- Hinge pin at one side of a stump grinder's boom. A drive shaft runs through the hinge on the same axis and needs its bearing here.
- Datum: a faced seat on the outside of a steel ear, 142 mm across; distances along the axis.
- Ear: 70 mm bore, 10 mm thick behind the seat, four M10 threads on a 118 mm circle.
- The boom's bronze bush, 70 mm bore, lies 12.5 to 53 mm inboard. It turns slowly through 94 degrees.
- Shaft: 45 mm across inboard. Its 6208 bearing (80 x 18 mm) ends 36 mm outboard, is pressed on the shaft and must be free to slide in its seat.
- A pulley's rim turns from 40 mm outboard.
- Loads: 25 kN across the bush when the wheel is pushed sideways; about 2.5 kN on the bearing at 2,743 rpm.
- 600 a year.

Two things share one axis here, so one turned piece carries both: the boom on its outside, the shaft's bearing inside. That lets the bearing's seat be turned true to the spigot. C45 bar is strong enough and needs no hardening against bronze.

The spigot is 69.84 mm across and 52 mm long, and ends 1 mm short of the bush's end. A 48 mm bore leaves 1.5 mm round the shaft. The 25 kN acts about 32 mm from the seat: 800 N m, or 31 MPa in the hollow section. On the bush it is 25,000 / (70 x 39.5) = 9 MPa.

A flange of 140 x 14 mm fits inside the faced seat and takes four M10 screws in 11 mm holes. Outside it a 96 mm boss ends flush with the bearing, 4 mm short of the pulley's rim. The bearing's seat is 80.02 mm across, so the ring slides, and 18.5 mm deep, so the shaft can float.

The model, in CadQuery:

```python
"""Trunnion. Carries the boom on its spigot and the jackshaft in its 6208 bearing; z runs outward from its faced seat in the ear."""

import cadquery as cq

TRUNNION_BOLT_R = 59
TRUNNION_FLANGE = 14
TRUNNION_BOSS = 36
BALL_SLIDE = 0.01

seat = TRUNNION_BOSS - 18.5  # leaves 0.5 behind the bearing's outer ring, which slides; with the same in the pin at the boom's other side, the shaft floats 1

# (radius, height) points, chamfers included
profile = [
    (24, -52),
    (34.92 - 1, -52),
    (34.92, -52 + 1),
    (34.92, 0),
    (70 - 1, 0),
    (70, 1),
    (70, TRUNNION_FLANGE - 1),
    (70 - 1, TRUNNION_FLANGE),
    (48, TRUNNION_FLANGE),
    (48, TRUNNION_BOSS - 1),
    (48 - 1, TRUNNION_BOSS),
    (40 + BALL_SLIDE + 0.5, TRUNNION_BOSS),
    (40 + BALL_SLIDE, TRUNNION_BOSS - 0.5),
    (40 + BALL_SLIDE, seat),
    (35, seat),
    (35, seat - 3),
    (24, seat - 3),
]

body = cq.Workplane("XZ").polyline(profile).close().revolve(360, (0, 0), (0, 1))

bolt_holes = (
    cq.Workplane("XY")
    .polarArray(TRUNNION_BOLT_R, 45, 360, 4)
    .circle(11 / 2)
    .extrude(TRUNNION_FLANGE)
)

result = body.cut(bolt_holes)
```
